- Bearing for one side of a tug's lifting arm, which swings 17 degrees at about 1 degree a second.
- Datum: the hull wall's outer face, on the pivot's axis.
- A fixed steel sleeve, 24.8 mm outside, runs from 0 to 22.5 mm. A 37 mm washer closes its end.
- The arm's cheek is 8 mm thick with a 30 mm hole. Its inner face lies anywhere from 10 to 14 mm, as welding leaves it. Shim rings of 1 mm, 42 mm outside, fill the difference.
- A lid's skirt stands up to 3.5 mm off the wall, and its lower edge is 15 mm above the axis.
- Radial load 2.5 kN. Side thrust 870 N, to be passed to the wall.
- Sand and salt water; no greasing.
- 80 a year.

Grease would collect sand, so the bush is acetal, which runs dry and does not corrode. It is turned from rod; 80 a year would not pay for a mould.

The bush is 21.5 mm long on a 22.5 mm sleeve, which leaves 0.5 mm free at each end. Only the 8 mm inside the cheek is backed by steel, and it takes nearly all the load: 2,500 / (25 × 8) = 12.5 MPa. That is about a fifth of acetal's yield stress, some 65 MPa, and at 0.2 mm/s the bush stays cool.

A 40 mm flange, 5 mm thick, backs the shims and ends 10 mm from the wall. The 12 mm shank beyond it covers an 8 mm cheek with none to four shims. It is 30.1 mm in diameter for a press fit, and the 25.1 mm bore closes slightly when pressed in.

The side thrust has to reach the wall past the lid. A nose of 28 mm diameter does this, passing 1 mm under the skirt.

The model, in FreeCAD:

```python
"""Pivot bush. z = 0 lies on the flange's outer face, under the shims. The nose passes under the lid's skirt to the side wall, which keeps the bush in and takes the arm's thrust."""

import FreeCAD as App
import Part
from FreeCAD import Vector

LEAD_IN = 0.5
HULL_Y = 206
PLATE_T = 5
CHEEK_Y = 218
CHEEK_PAD_T = 3
BUSH_BORE, BUSH_D, BUSH_FLANGE_D, BUSH_FLANGE_T, BUSH_NOSE_D, ARM_FLOAT = 25, 30, 40, 5, 28, 0.5
SHIM_T = 1
SHIMS = 2
BUSH_Y, BUSH_SHANK_L = CHEEK_Y - SHIMS * SHIM_T, PLATE_T + CHEEK_PAD_T + 2 * SHIMS * SHIM_T  # the shank is long enough for the cheek wherever it stands
BUSH_L = BUSH_Y + BUSH_SHANK_L - HULL_Y - ARM_FLOAT
BUSH_TIGHT = 0.1


def half_section(*points):
    """The (radius, z) outline of a turned piece."""
    outline = [Vector(x, 0, z) for x, z in points]
    return Part.Face(Part.makePolygon(outline + outline[:1]))


c, bore, r, flange, nose = LEAD_IN, (BUSH_BORE + BUSH_TIGHT) / 2, (BUSH_D + BUSH_TIGHT) / 2, BUSH_FLANGE_D / 2, BUSH_NOSE_D / 2
end = BUSH_SHANK_L
section = half_section((bore, end - BUSH_L), (nose, end - BUSH_L), (nose, -BUSH_FLANGE_T), (flange, -BUSH_FLANGE_T), (flange, 0), (r, 0), (r, end - c), (r - c, end), (bore + c, end), (bore, end - c))
bush = section.revolve(Vector(0, 0, 0), Vector(0, 0, 1), 360)

result = bush
Part.show(result)
```
